Wheel centre for a small toy vehicle; two per toy, 400,000 a year.

The datum is the wheel's middle plane, with outboard positive, in mm. The steel axle is 2.5 thick and knurled where the wheel sits. It ends at +4.6. The fixed bearing tube round it is 5.3 thick and ends at −0.5; the wheel must not rub on it. Other parts begin at +5.9.

A soft tyre, 26 outside and 7 wide, is stretched on. Relaxed, its bore is 20.4, with a groove in the middle, 0.4 deep and 1.4 wide at its bottom, with sides at 45°. It should sit about 0.3 tight in radius, and must not creep off sideways in turns.

The wheel carries 1.6 N and passes on up to 50 mN m when it is blocked. Dust and hair are about.

The load should sit close to the bearing, so the wheel is dished: its web starts at −0.2, just clear of the bearing tube, which reaches into the hollow inner side. The middle of the tyre is then only 0.5 mm beyond the end of the bearing.

Outboard of the web, a boss 5.1 mm thick runs to the end of the axle. Its bore is 2.46, a press fit on the knurl, 4.3 mm long between the 0.25 lead-ins at its ends. The blocked wheel asks 50 / 1.25 = 40 N at that surface, which the knurl takes by biting into the plastic.

The rim is 21 mm across, which stretches the 20.4 tyre by 0.3 in radius. A bead 0.4 high and 1.4 wide fills the tyre's groove and keeps it from walking off.

Web and rim are both 1.2 mm thick. It is moulded in ABS, and the mould parts on the bead, the widest place, so both sides draw freely.

The part in CadQuery (millimetres):

```python
"""Hub."""

import cadquery as cq

SEAM = 0.1  # gap at the inner end of the axle
BLOCK_IN = 28.2
CASE_WALL = 1.2
BEARING_END = 38.2
AXLE_D = 2.5
AXLE_L = 15
PRESS = 0.04
TYRE_X = 35.2
TYRE_W = 7
RIM_D = 21
BEAD_W = 1.4
BEAD_H = 0.4


def tyre_seat():
    """The outline of the rim with its bead; the wheel's middle plane is z = 0."""
    r, half = RIM_D / 2, TYRE_W / 2
    return [
        (r - 0.06, -half),
        (r, -BEAD_W / 2 - BEAD_H),
        (r + BEAD_H, -BEAD_W / 2),
        (r + BEAD_H, BEAD_W / 2),
        (r, BEAD_W / 2 + BEAD_H),
        (r - 0.06, half),
    ]


def make_hub():
    middle, rim = TYRE_X + TYRE_W / 2, RIM_D / 2 - CASE_WALL
    web, end, boss = BEARING_END + 0.3 - middle, BLOCK_IN + SEAM + AXLE_L - middle, AXLE_D / 2 + 1.3
    profile = [
        (0, web),
        (rim - 0.05, web),
        (rim + 0.05, -TYRE_W / 2),
        *tyre_seat(),
        (rim, TYRE_W / 2),
        (rim - 0.05, web + CASE_WALL),
        (boss + 0.05, web + CASE_WALL),
        (boss - 0.05, end),
        (0, end),
    ]
    hub = cq.Workplane("XZ").polyline(profile).close().revolve(360, (0, 0), (0, 1))

    # the corners where the web meets the rim and the boss
    hub = (
        hub.edges("%CIRCLE")
        .filter(lambda e: e.radius() < rim - 0.01 and e.Center().z < TYRE_W / 2 - 0.01)
        .fillet(0.4)
    )

    # the axle's hole, with a lead-in at each end
    return (
        hub.faces(">Z")
        .workplane(origin=(0, 0, end))
        .hole(AXLE_D - PRESS)
        .edges("%CIRCLE")
        .filter(lambda e: e.radius() < AXLE_D / 2)
        .chamfer(0.25)
    )


result = make_hub()
```
